- What it does: holds a slip ring upright in the middle of a turntable's bearing, and lets it be taken out from below.
- Datum: the turntable's axis; z = 0 is the underside of the seat plate, 14 mm thick, with a 200 mm hole.
- The slip ring stands on z = 0: 120 mm across, 2.1 kg, three M5 threads on a 100 mm circle at 90, 210 and 330°.
- Two cable outlets, 18 mm in diameter, point down from it at x = ±15, y = −40.
- Twelve bolt heads, 26 mm across, sit under the seat on a 232 mm circle, at 15° and every 30° from there.
- The motor that turns the turntable, 138 mm across, lies below along y = 63, from x = −162 to 110, with its top at z = −34. It and its gearbox hang from the seat on four M10 bolts.
- Dry, dusty hall; 20 a year.

The bolt heads decide the shape. Beside the y axis they leave a gap of 34 mm, so the bridge is a 130 mm disc with two arms 30 mm wide, which pass between the heads with 2 mm on each side. The arms run out to 142 mm, and one M6 screw at 130 mm holds each to the seat.

The load is small. On 260 mm between screws, 21 N gives 1.4 N m, or 11 MPa in a 30 × 5 arm. Flat 5 mm S235, laser cut and zinc plated, does the job without a bend.

A slot of 52 × 22 mm clears both outlets by 2 mm, so the cables leave straight down. Three 5.5 mm holes take the slip ring's screws. Corners of 8 mm radius ease the arms into the disc. The turntable's motor is in the way below: the bridge would meet it after less than 30 mm. So the motor comes down first, with its gearbox, and the slip ring's leads, above and below, come off their terminals. Then, with two screws out, bridge and slip ring come down together.

The part in build123d (millimetres):

```python
"""Slip ring bridge. The seat's underside lies on z = 0."""

import math
from build123d import *

CLEAR = {4: 4.5, 5: 5.5, 6: 6.6, 8: 9, 10: 11, 12: 13.5}
SLIP_RING_PCD = 100
OUTLET_X = 15
OUTLET_Y = -40
BRIDGE_D, BRIDGE_L, BRIDGE_W, BRIDGE_SCREW_PITCH, BRIDGE_WINDOW_W = 130, 284, 30, 260, 22  # its arms pass between the bolt heads under the seat
BRACKET_T = 5


def circle_of(d, count, start=0):
    return [(d / 2 * math.cos(a), d / 2 * math.sin(a)) for a in (math.radians(start + 360 * k / count) for k in range(count))]


SLIP_RING_HOLES = circle_of(SLIP_RING_PCD, 3, 90)
BRIDGE_HOLES = circle_of(BRIDGE_SCREW_PITCH, 2, 90)

with BuildPart() as bridge:
    with BuildSketch() as outline:
        Circle(BRIDGE_D / 2)
        Rectangle(BRIDGE_W, BRIDGE_L)
        fillet([v for v in outline.vertices() if abs(abs(v.X) - BRIDGE_W / 2) < 0.01], 8)
        with Locations((0, OUTLET_Y)):
            SlotCenterToCenter(2 * OUTLET_X, BRIDGE_WINDOW_W, mode=Mode.SUBTRACT)
        with Locations(*SLIP_RING_HOLES):
            Circle(CLEAR[5] / 2, mode=Mode.SUBTRACT)
        with Locations(*BRIDGE_HOLES):
            Circle(CLEAR[6] / 2, mode=Mode.SUBTRACT)
    extrude(amount=-BRACKET_T)

result = bridge.part
```
